- Floor of a survey quadcopter's frame: ties four arm roots together and carries electronics and payload. 300 a year.
- Datum: plate centre; x across, y rearward, mm.
- Arm roots: axes start at (±117, ±160), 40° from x. Going inward: M3 screws at 48 and 95, 12 to each side; 3 mm dowels at 50 and 88; M4 leg screws at 59 and 73.
- M3 screws: frame posts (±99, -69 and 59), (±92, -28 and 18); radio units (±14, -116 and -80), (±26, 125 and 141).
- M4 payload posts: (±40, ±60).
- M3 threads wanted: (±62, ±143); (±73, -31 and 21), standing 4.1 mm up.
- Flight controller, 36 x 50, on foam at (0, 84).
- Antenna stud, 6.35 mm, at (-44, 142); 9 mm cable grommet at (0, -60).
- Load: 960 N in the plate's plane from each root; 40 N of payload, hung from its four posts and centred at y = -45.
- Room: 212 x 306, with |x| + |y| up to 218. Damp air.

The roots' load lies in the plane, and the payload bends the sheet only a little, so a flat sheet does the job. The roots' inner screws lie about 99 mm before and behind the centre, so the front ones carry 40 x (99 + 45) / 198 = 29 N of the payload. Its front posts stand 39 mm inward of them, where the sheet bends most, with 29 x 39 = 1130 N mm. Its narrowest section, about 93 mm wide, has 93 x 1.9² / 6 = 56 mm³, and so sees 20 MPa at most. I take 7075 at 1.9 mm. If a root's two dowels carried the 960 N alone, they would press with about 960 / (2 x 3 x 1.4) = 114 MPa, which is low for this alloy.

The outline is 206 x 298 mm with slanted corners, and stays inside the room on every side. It is cut on a laser, since at 300 a year a punching tool has little to earn. Holes for the dowels and for clinched nuts and standoffs need a truer size than the laser leaves, so they are drilled in a jig: 3.1, 4.25 and 5.4 mm. An M3 clinch nut's shank measures up to 4.22 mm and wants a hole of 4.25 to 4.33 mm, so a hole of 4.2 mm would be 0.05 mm too small. Clinched threads suit a sheet too thin to tap for M3. In temper T6 this alloy has about 87 HRB, and common steel clinch nuts and standoffs are made for sheet up to 80, so both must be of the hardened kind that is sold for stainless sheet.

Two openings of 50 x 70 mm and four of 28 x 28 lie between the hole groups, and take out about 53 g. The plate is anodised against damp.

The model, in FreeCAD:

```python
"""Lower plate. Its underside lies on z = 0, and the electronics' side looks to +z."""

from math import acos, atan2, cos, degrees, radians, sin, tan

import FreeCAD as App
import Part
from FreeCAD import Vector

PLATE_T = 1.9
CATCH_POSTS = [(x, y) for x in (99, -99) for y in (-69, 59)]
BELLY_POSTS = [(x, y) for x in (92, -92) for y in (-28, 18)]
BELLY_CORNERS = [(x, y) for x in (62, -62) for y in (-143, 143)]  # M3 clinch nuts
PAYLOAD_POSTS = [(x, y) for x in (40, -40) for y in (-60, 60)]
CORNERS = [(1, -1), (-1, -1), (1, 1), (-1, 1)]
JOINT_X = 117
JOINT_Y = 160
ARM_SPREAD = 40
ROOT_SCREWS = [(x, y) for x in (-48, -95) for y in (-12, 12)]
DOWEL_HOLE = 3.1
ROOT_DOWELS = [(-50, 0), (-88, 0)]
STUD_HOLE = 6.6
LEG_SEAT = -66
LEG_SCREW_SPAN = 14
CLINCH_NUT_D = 4.25  # the nut's shank measures up to 4.22
BOARD_Y = -5
CLINCH_D = 5.4
BOARD_HOLES = [(x, y) for x in (-73, 73) for y in (-26, 26)]
RECEIVER, RECEIVER_Y = (36, 44, 12), -98
RADIO, RADIO_Y = (60, 24, 14), 133
TAIL_STUB = (-44, 142)
PAYLOAD_LEAD_Y = -60
PAYLOAD_LEAD_HOLE = 9


def outline(points):
    """A face from corners (x, y) or (x, y, radius)."""
    ends, edges = [], []
    for a, b, c in zip([points[-1], *points[:-1]], points, [*points[1:], points[0]]):
        corner, r = Vector(b[0], b[1], 0), b[2] if len(b) > 2 else 0
        u = (Vector(a[0], a[1], 0) - corner).normalize()
        v = (Vector(c[0], c[1], 0) - corner).normalize()
        half = acos(max(-1, min(1, u.dot(v)))) / 2
        if r:
            middle = corner + (u + v).normalize() * (r / sin(half) - r)
            ends.append((corner + u * (r / tan(half)), middle, corner + v * (r / tan(half))))
        else:
            ends.append((corner,))
    for here, then in zip(ends, [*ends[1:], ends[0]]):
        if len(here) == 3:
            edges.append(Part.Arc(*here).toShape())
        if (then[0] - here[-1]).Length > 1e-5:
            edges.append(Part.LineSegment(here[-1], then[0]).toShape())
    return Part.Face(Part.Wire(edges))


def oblong(x0, x1, y0, y1, r=0):
    return [(x0, y0, r), (x1, y0, r), (x1, y1, r), (x0, y1, r)]


def both_sides(points):
    """An outline from its +x half, listed from -y to +y."""
    return [*points, *[(-p[0], *p[1:]) for p in reversed(points) if p[0]]]


CLEARANCE = {2.5: 2.9, 3: 3.4, 4: 4.5, 5: 5.5}


def bearing_of(corner, spread):
    return degrees(atan2(corner[1] * sin(radians(spread)), corner[0] * cos(radians(spread))))


def root_at(corner):
    """x outward along the arm, from the start of the root's axis."""
    turn = App.Rotation(Vector(0, 0, 1), bearing_of(corner, ARM_SPREAD))
    return App.Placement(Vector(corner[0] * JOINT_X, corner[1] * JOINT_Y, 0), turn)


def hand_of(corner):
    """1 or -1: neighbouring roots are mirror images."""
    return -corner[0] * corner[1]


def spot(place, x, y):
    p = place.multVec(Vector(x, y, 0))
    return p.x, p.y


def root_holes(corner, places):
    return [spot(root_at(corner), x, y * hand_of(corner)) for x, y in places]


LEG_SCREWS = [(LEG_SEAT - LEG_SCREW_SPAN / 2, 0), (LEG_SEAT + LEG_SCREW_SPAN / 2, 0)]
ALL_ROOT_SCREWS = [at for corner in CORNERS for at in root_holes(corner, ROOT_SCREWS)]


def module_holes(size, y):
    return [(sx * (size[0] / 2 - 4), y + sy * (size[1] / 2 - 4)) for sx in (-1, 1) for sy in (-1, 1)]


MODULE_SCREWS = module_holes(RECEIVER, RECEIVER_Y) + module_holes(RADIO, RADIO_Y)
BOARD_SCREWS = [(x, y + BOARD_Y) for x, y in BOARD_HOLES]
PLATE_OUTLINE = both_sides([(68, -149, 4), (103, -114, 4), (103, 114, 4), (68, 149, 4)])
ALL_ROOT_DOWELS = [at for corner in CORNERS for at in root_holes(corner, ROOT_DOWELS)]


def frame_plate(holes, openings):
    up = Vector(0, 0, PLATE_T)
    plate = outline(PLATE_OUTLINE).extrude(up)
    cutters = [Part.makeCylinder(d / 2, PLATE_T, Vector(x, y, 0)) for d, places in holes for x, y in places]
    cutters += [opening.extrude(up) for opening in openings]
    return plate.cut(cutters)


small = [*ALL_ROOT_SCREWS, *CATCH_POSTS, *BELLY_POSTS, *MODULE_SCREWS]
large = [*PAYLOAD_POSTS, *[at for corner in CORNERS for at in root_holes(corner, LEG_SCREWS)]]
openings = [outline(oblong(x0, x0 + 50, -40, 30, 8)) for x0 in (-58, 8)] + [outline(oblong(x - 14, x + 14, y - 14, y + 14, 6)) for x in (-66, 66) for y in (-60, 50)]

result = frame_plate([(CLEARANCE[3], small), (CLEARANCE[4], large), (CLINCH_D, BOARD_SCREWS), (CLINCH_NUT_D, BELLY_CORNERS), (DOWEL_HOLE, ALL_ROOT_DOWELS), (STUD_HOLE, [TAIL_STUB]), (PAYLOAD_LEAD_HOLE, [(0, PAYLOAD_LEAD_Y)])], openings)
Part.show(result)
```
